The cargo box of our robot has a thin dark wall with service windows. I need the pale cover that hides the right rear ones and wraps round the corner.

Datum: robot centre, heights from the floor. The right flank's face is at x -200, the rear face at y 290, the body corner's radius is 45 mm. The cover seats on four 8 mm spacers whose ends are at x -204, with M3 threads behind, at (y, z) = (135, 356), (135, 459), (238, 305) and (238, 463). On the rear face, stay outside the end post, whose edge is at x -129. There is room between the deck at z 276 and the top rail at z 492, and up to 10 mm out from the body. Only a black surround, 5 mm thick, lies on the wall from y 92 to 222, with its outer face at x -204 too; its lower edge slants from (y, z) = (92, 341) to (188, 289.5). The cover has to hold it on, and leave a strip of it in sight in front and along the slant.

Technicians remove it often; trolleys brush it. Colour right through, please, so scratches don't show. 100 a year.

A hundred pieces a year do not carry an injection mould. The shape bends in one direction only, so it can be cut flat with all its holes and bent hot over a simple form. ABS sheet of 2 mm does this well, is tough, and is coloured right through.

The inner face lies on the spacers, 4 mm outside the body, and the outer face at 6 mm. Round the corner that makes an inside radius of 49 mm, concentric with the body's. The sheet ends at x -130 on the rear face, just clear of the post.

On the flank it runs forward to y 113 and covers z 293 to 474, with a raised tab 4 mm higher over the middle. The lower front corner is cut off at a slant, roughly along the surround's lower edge; behind the cover's front edge the surround is held against the wall. Four 3.4 mm holes take the screws, all on the flank, so the cover pulls straight off sideways. Two 5 mm slots run from the rear face into the bend.

The model, in build123d:

```python
"""Rear cover right."""

import math
from build123d import *

HALF_W, HALF_L, CORNER_R = 200, 290, 45
FLAT_X, FLAT_Y = HALF_W - CORNER_R, HALF_L - CORNER_R  # half lengths of the flat faces
DECK_TOP = 276
RAIL_Z = 492
CLEAR = {2.2: 2.6, 3: 3.4, 4: 4.5, 5: 5.5, 6: 6.6}  # clearance holes, ISO 273
POST_L = RAIL_Z - DECK_TOP
COVER_T, COVER_PROUD, COVER_END_X, COVER_Z = 2, 6, 130, (293, 474)
COVER_TAB, COVER_RAMP, COVER_R = 4, 8, 14
FRONT_COVER_END, FRONT_TAB_Y = 47, (-216, 9)
FRONT_COVER_SCREWS = ((-238, 305), (-238, 463), (30, 307), (30, 459))
REAR_COVER_END, REAR_TAB_Y, REAR_COVER_CUT = 113, (135, 205), (214, 350)
REAR_COVER_SCREWS = ((135, 356), (135, 459), (238, 305), (238, 463))
VENT_X, VENT_ANGLE, VENT_H, VENTS_Z = 145, 17, 5, (305, 463)
LOW = (Align.CENTER, Align.CENTER, Align.MIN)


def outline(*points):
    """A polygon; a third number rounds that corner."""
    with BuildSketch() as shape:
        Polygon(*[p[:2] for p in points], align=None)
        for p in points:
            if len(p) > 2:
                fillet(shape.vertices().sort_by_distance((p[0], p[1], 0))[0], p[2])
    return shape.sketch


def holes(d, spots):
    """Circles of one size."""
    with BuildSketch() as shape:
        with Locations(*spots):
            Circle(d / 2)
    return shape.sketch


def band(outer, inner):
    """A strip round the body in plan, between two distances outside its faces."""
    with BuildSketch() as shape:
        for proud, mode in ((outer, Mode.ADD), (inner, Mode.SUBTRACT)):
            RectangleRounded(2 * (HALF_W + proud), 2 * (HALF_L + proud), CORNER_R + proud, mode=mode)
    return shape.sketch


def cover_outline(front, reach):
    """A cover from the side, with its screw holes, out to y = -reach (front) or reach (rear) at the wrapped end: y, z."""
    (low, top), tab, ramp = COVER_Z, COVER_TAB, COVER_RAMP
    a, b = FRONT_TAB_Y if front else REAR_TAB_Y
    crest = [(b + ramp, top), (b, top + tab), (a, top + tab), (a - ramp, top)]
    with BuildSketch() as shape:
        if front:
            add(outline((-reach, low), *[(y, low + top - z) for y, z in reversed(crest)], (FRONT_COVER_END, low, COVER_R), (FRONT_COVER_END, top, COVER_R), *crest, (-reach, top)))
        else:
            add(outline((REAR_COVER_CUT[0], low, 10), (reach, low), (reach, top), *crest, (REAR_COVER_END, top, COVER_R - 2), (REAR_COVER_END, REAR_COVER_CUT[1], 10)))
        add(holes(CLEAR[3], FRONT_COVER_SCREWS if front else REAR_COVER_SCREWS), mode=Mode.SUBTRACT)
    return shape.sketch


def cover(front):
    k = -1 if front else 1
    with BuildPart() as part:
        with BuildSketch(Plane.XY.offset(DECK_TOP)):
            add(band(COVER_PROUD, COVER_PROUD - COVER_T))
        extrude(amount=POST_L)
        with BuildSketch(Plane.YZ.offset(COVER_END_X)):
            add(cover_outline(front, HALF_L + 2 * COVER_PROUD))
        extrude(amount=HALF_W, mode=Mode.INTERSECT)
        for z in VENTS_Z:  # a slot that runs from the end face into the bend
            last = Pos(FLAT_X, k * FLAT_Y, z) * Rot(0, 0, -k * VENT_ANGLE) * Rot(-k * 90, 0, 0)
            with Locations(last, Pos(VENT_X, k * FLAT_Y, z) * Rot(-k * 90, 0, 0)):
                Cylinder(VENT_H / 2, 2 * CORNER_R, align=LOW, mode=Mode.SUBTRACT)
            with BuildSketch(Plane.XY.offset(z)):
                far = 2 * CORNER_R
                add(outline((VENT_X, k * FLAT_Y), (FLAT_X, k * FLAT_Y), (FLAT_X + far * math.tan(math.radians(VENT_ANGLE)), k * (FLAT_Y + far)), (VENT_X, k * (FLAT_Y + far))))
            extrude(amount=VENT_H / 2, both=True, mode=Mode.SUBTRACT)
    return part.part


part = cover(False)

result = mirror(part, Plane.YZ)
```
